Design the shelf that a sealed electronics housing stands on, inside an underwater robot's frame. Take the housing's upright axis as datum.

The housing is 160 mm across and weighs about 6 kg in air. Its foot is a flat disc of 140 mm with four M6 threads on a 124 mm circle, at 45 degrees to the frame's axes, screwed from below. A power converter inside sheds its heat through the middle of that foot into the water, so don't blanket it.

Three upright stainless rods of 12 mm carry the shelf, at 108 mm from the axis: left, right and rear. The housing slides in and out from the front, so nothing may stand up there. The shelf stays in for good, in sea water. We build two robots a year.

A plain disc of 4 mm 316, laser-cut and welded to the rods, is enough. Stainless matches the rods and needs no coating that the weld would burn.

It is 236 mm across, which leaves almost 4 mm of metal outside the rod holes. Those are 12.3 mm, so all three rods pass through the disc before welding. There is no rod at the front, nor a hole for one, and the housing slides on over a flat face.

A 90 mm opening in the middle lets water reach the foot where the converter's heat comes out. The opening alone isn't enough: the foot closes it from above, and when the robot goes down level, up to 4 mm of air without a way out stays trapped under the foot and blankets it. So a slot 12 mm wide is cut through from the opening straight toward the front. It ends 85 mm from the axis, and the air gets out past the 70 mm radius of the foot. The rest of the foot, with its four screws through 6.6 mm holes, still has full support.

Strength isn't the issue. If the side rods alone carry 60 N in the middle of their 216 mm span, the moment is 3.2 N m. The section left beside the opening, the slot and the rear rod's hole, 94 × 4 mm, sees 13 MPa, which is little.

CAD program (FreeCAD, mm):

```python
"""Shelf."""

import math
import FreeCAD as App
import Part
from FreeCAD import Vector

CLEAR = {2.5: 2.9, 3: 3.4, 4: 4.5, 5: 5.5, 6: 6.6, 8: 9, 12: 13}
CAGE_R = 118
ROD_R = 108
ROD_D = 12
CAGE_SHEET = 4
ROD_PLAY = 0.3
CAN_FOOT_PCD = 124
AIR_SLOT = (12, 85)  # wide, and its end from the axis: past the foot's radius of 70


def polar(r, angle):
    return r * math.cos(math.radians(angle)), r * math.sin(math.radians(angle))


def circle_of(pcd, count, start=0):
    return [polar(pcd / 2, start + 360 * k / count) for k in range(count)]


RODS = circle_of(2 * ROD_R, 4)  # right, rear, left, front


def make_shelf():
    shelf = Part.makeCylinder(CAGE_R, CAGE_SHEET)

    bore = Part.makeCylinder(45, CAGE_SHEET)
    bore.rotate(Vector(0, 0, 0), Vector(0, 0, 1), -90)  # seam to the front, where the air slot opens
    shelf = shelf.cut(bore)

    width, length = AIR_SLOT
    slot = Part.makeBox(width, length, CAGE_SHEET, Vector(-width / 2, -length, 0))
    upright = [e for e in slot.Edges if e.BoundBox.ZLength > CAGE_SHEET / 2]
    slot = slot.makeFillet(5, upright)
    shelf = shelf.cut(slot)  # toward the front; lets the air out from under the foot

    holes = [Part.makeCylinder((ROD_D + ROD_PLAY) / 2, CAGE_SHEET, Vector(x, y, 0)) for x, y in RODS[:3]]
    holes += [Part.makeCylinder(CLEAR[6] / 2, CAGE_SHEET, Vector(x, y, 0)) for x, y in circle_of(CAN_FOOT_PCD, 4, 45)]
    return shelf.cut(holes)


result = make_shelf()
Part.show(result)
```
